- Lets air into a turbomolecular pump after switching off. An operator loosens it by hand and closes it again, many times over the pump's life.
- Datum: a 17 mm spot face on the 304L stainless housing. The port is G 1/8 and runs 11.5 mm inward to the pump's bore, where other parts begin.
- An O-ring, 10 x 1.5 mm, lies in a 13.5 mm counterbore, 1.15 mm deep in the spot face.
- A 25 mm plastic hand knob is moulded onto the outer end, from 3 to 14 mm out. Air must still get in beneath it.
- Closed, it holds vacuum against room air. Loosened by two turns, it must pass air while still held by its thread.
- The housing reaches 70 °C during bake-out.
- Quantity: 1,500 a year, one for each pump.

One screw serves as plug and valve. It is turned from 303, which cuts freely and is less prone than 304L to seize in the housing's 304L thread.

- **Collar 16 mm.** It stops metal to metal on the spot face, outside the O-ring. The squeeze is then always 1.5 to 1.15 mm, or 23%, however hard the knob is turned.
- **Air way.** A 1.2 mm cross hole opens on both sides of the neck, inside the O-ring, and meets a 3 mm bore from the inner end. Closed, the ring shuts it off. The ring lets go after about 0.35 mm of lift, less than half a turn of the 0.907 mm pitch.
- **Metering.** The two openings total 2.3 mm² against the bore's 7.1 mm², so once well open they limit the air to about 0.2 x 2.3 = 0.46 L/s.
- **Neck 8.4 mm, 1.5 mm long.** It gives the thread a run-out and the cross hole a clear mouth.
- **Length 11 mm.** The end stays 0.5 mm short of the pump's bore.

The collar continues as a stud, 11 mm high, for the knob. A smooth stud would hold the knob by moulding shrinkage alone, which creep, damp and the 70 °C bake-out loosen, and the knob could then spin without turning the screw. So the stud has a straight knurl of 1 mm pitch, 0.4 mm deep, from 4 to 10 mm out, wholly inside the plastic. Its 50 flutes hold the knob against turning, and their closed ends against pulling. The ends offer 50 x 0.16 = 8 mm², so a pull of 100 N presses on the plastic with about 13 MPa, which the knob's glass-filled nylon bears even at 70 °C. The knurl is rolled on a band first turned to 15.7 mm, which rises to 16 mm.

The part in FreeCAD (millimetres):

```python
"""Vent screw."""

import FreeCAD as App
import Part
from FreeCAD import Vector

G8_D = 9.728
PLUG_L = 11
PLUG_RELIEF_D = 8.4
PLUG_RELIEF_W = 1.5
STUD_D, STUD_H, VENT_BORE, VENT_HOLE = 16, 11, 3, 1.2  # bore and cross hole
EDGE = 0.5
KNURL_Z, KNURL_L, KNURL_DEPTH, KNURL_FLUTES = 4, 6, 0.4, 50  # straight, rolled, inside the knob

# Half section as (diameter, z), to revolve
VENT_SCREW = [
    (0, -PLUG_L),
    (G8_D - 1.4, -PLUG_L),
    (G8_D, 0.7 - PLUG_L),
    (G8_D, -PLUG_RELIEF_W),
    (PLUG_RELIEF_D, -PLUG_RELIEF_W),
    (PLUG_RELIEF_D, 0),
    (STUD_D, 0),
    (STUD_D, STUD_H - EDGE),
    (STUD_D - 2 * EDGE, STUD_H),
    (0, STUD_H),
]

points = [Vector(d / 2, 0, z) for d, z in VENT_SCREW]
half = Part.Face(Part.makePolygon(points + points[:1]))
screw = half.revolve(Vector(0, 0, 0), Vector(0, 0, 1), 360)

bore = Part.makeCylinder(VENT_BORE / 2, PLUG_L, Vector(0, 0, -PLUG_L))
cross_hole = Part.makeCylinder(
    VENT_HOLE / 2, STUD_D, Vector(-STUD_D / 2, 0, -PLUG_RELIEF_W / 2), Vector(1, 0, 0)
)

# One 90 degree flute of the knurl, cut from just outside the stud, then its copies all round
root, rim = STUD_D / 2 - KNURL_DEPTH, STUD_D / 2 + 0.05
corners = [Vector(root, 0, KNURL_Z), Vector(rim, rim - root, KNURL_Z), Vector(rim, root - rim, KNURL_Z)]
flute = Part.Face(Part.makePolygon(corners + corners[:1])).extrude(Vector(0, 0, KNURL_L))
flutes = []
for i in range(KNURL_FLUTES):
    flutes.append(flute.copy())
    flutes[-1].rotate(Vector(0, 0, 0), Vector(0, 0, 1), 360 * i / KNURL_FLUTES)

result = screw.cut(bore).cut(cross_hole).cut(Part.makeCompound(flutes))
Part.show(result)
```
